This seal keeps dust and water jets (IP55) out of the terminal box of a pump motor. The box rim is 106 mm square with 6 mm corner radii. Its mouth, which must stay open, is 92 mm square with 12 mm corner chamfers. Four screws stand 45 mm from the centre both ways, each in a round metal collar 7.5 mm across and 1.5 mm high, on which the lid comes to rest. Outside the collars the lid presses with an unbroken edge 2.5 mm wide along the outline. The box is warm from the motor, in rooms up to 45 °C, and the lid is opened for wiring; 3,000 are needed a year.

The collars fix the closed gap at 1.5 mm, so thickness is the main choice. A 2 mm sheet is squeezed by 25% whatever torque the fitter uses. A 1.5 mm sheet would not be squeezed at all.

EPDM stands warmth and weather and recovers when the lid is opened. The part is flat, so I cut it from sheet with a steel-rule die.

The outline follows the box and the inside follows the mouth, which leaves a band 7 mm wide. That is ample under the lid's 2.5 mm edge and stiff enough to handle. The four holes are 8 mm, clearing the collars by 0.25 mm all round, so no rubber is trapped on the stops. The narrowest web, between a hole and the corner of the mouth, is 3 mm, which the die cuts cleanly.

The gasket alone does not give IP55. The screws stand inside the line that the lid presses, and under a plain head water can creep down the lid's screw hole and over the collar into the box. So four M4 sealing washers go with each gasket, one for under each screw head. They are stainless steel with EPDM bonded to the whole underside, which covers the hole and is pressed against the thread. They are at most 9 mm across, to fit the lid's screw pocket, and at most 2 mm thick: an M4 x 20 screw, which passes through 12 mm of lid, then still has 6 mm of thread in the box. The washers are bought, so the model below is of the gasket only.

The part in OpenSCAD (millimetres):

```openscad
// Lid gasket. A bought sealing washer goes with it for each lid screw's head.

$fn = 96;

BOX_SIZE = 106;
BOX_CORNER = 6;
LID_SCREW_PITCH = 90;
LID_SIZE = BOX_SIZE;
LID_GASKET_T = 2;
LID_STOP_D = 7.5;
LID_SCREWS = [for (x = [-1, 1], y = [-1, 1]) [x, y] * LID_SCREW_PITCH / 2];

// The mouth of the terminal box, between its four screw columns.
module box_opening() {
    size = BOX_SIZE - 14;
    chamfer = 12;
    hull() {
        square([size, size - 2 * chamfer], center = true);
        square([size - 2 * chamfer, size], center = true);
    }
}

module gasket() {
    linear_extrude(height = LID_GASKET_T)
        difference() {
            offset(r = BOX_CORNER)
                square(LID_SIZE - 2 * BOX_CORNER, center = true);
            box_opening();
            for (p = LID_SCREWS)
                translate(p)
                    circle(d = LID_STOP_D + 0.5);
        }
}

gasket();
```
